When our boat is wheeled ashore, its outboard motor is tipped up and must rest on something. Two rests, one on each side, share the job.

x runs aft from the steering column's working axis, z up from the underside of the mount's channel. The channel's walls have their inner faces at y = ±48 mm, are 3 mm thick and 60 mm high, and end at x = 100. Each has two 4.5 mm holes, at x = 72 and 90, z = 46. The steering housing fills the channel up to x = 48. The tipped motor is a coated barrel of 80 mm diameter lying across the boat, its axis at x = 104, z = 155. It weighs about 5 kg. Allow three times that for kerbs, or 74 N per rest. Sun, splashes, 60 a year.

The barrel's underside is at z = 115, so the rest must climb from inside the channel to a point just past its end. I stop at z = 114.5, which lets the motor come right over before it settles.

The foot is 38 mm long, from x = 62 to 100, and lies against the wall behind both screws. From there the horn leans aft to a tip 16 mm wide, centred under the barrel at x = 104. The load stands 23 mm aft of the screws' middle, so the rear screw carries about 74/2 + 74 × 23/18 = 130 N.

Black PA12 won't scratch the barrel's coating as metal would. Powder printing gives the leaning shape with no tool, and 3.3 mm holes take tapping screws directly. The piece is 12 mm thick and the same from both faces, so one shape serves left and right. Its edges are rounded to 2.5 mm, where the barrel lies on them.

The model, in build123d:

```python
"""Horn. The stowed pod lies across the tips of the two horns, which keep it from swinging down.
x and z are the channel's; y = 0 is the middle of the piece's thickness, which lies 42 mm to either side of the channel's middle."""

from build123d import *

NEAR = (0, -1, 0)
FAR = (0, 1, 0)
HORN_SCREWS = [(72, 46), (90, 46)]
HORN_X, HORN_TIP, HORN_TOP = 104, 16, 114.5  # half a millimetre under the stowed pod
HORN = [(62, 34, 4), (100, 34, 4), (100, 62, 20), (HORN_X + HORN_TIP / 2, HORN_TOP, 3), (HORN_X - HORN_TIP / 2, HORN_TOP, 3), (82, 66, 14), (62, 58, 4)]


def at(x, y, z, way=(0, 0, 1), across=None):
    """A place whose z axis points the given way."""
    return Location(Plane((x, y, z), x_dir=across or ((0, 0, 1) if abs(way[0]) > 0.9 else (1, 0, 0)), z_dir=way))


def outline(points, radius=0):
    """A polygon with rounded corners; a third number is that corner's own radius."""
    with BuildSketch() as shape:
        flat = [p[:2] for p in points]
        turn = sum(a[0] * b[1] - a[1] * b[0] for a, b in zip(flat, flat[1:] + flat[:1]))
        Polygon(*(flat if turn > 0 else flat[::-1]), align=None)
        for p in points:
            if r := p[2] if len(p) > 2 else radius:
                fillet(shape.vertices().sort_by_distance((p[0], p[1], 0))[0], r)
    return shape.sketch


def cross_hole(place, d, length):
    with Locations(place):
        Cylinder(d / 2, length, mode=Mode.SUBTRACT)


def across(x, z, y=0):
    """A place on a line that crosses the channel, with its z axis toward the nearer side."""
    return at(x, y, z, NEAR if y < 0 else FAR)


with BuildPart() as horn:
    with BuildSketch(Plane.XZ):
        add(outline(HORN))
    extrude(amount=6, both=True)
    fillet([e for e in horn.edges() if abs(e.center().Y) > 1], 2.5)
    for x, z in HORN_SCREWS:
        cross_hole(across(x, z), 3.3, 20)

result = horn.part
```
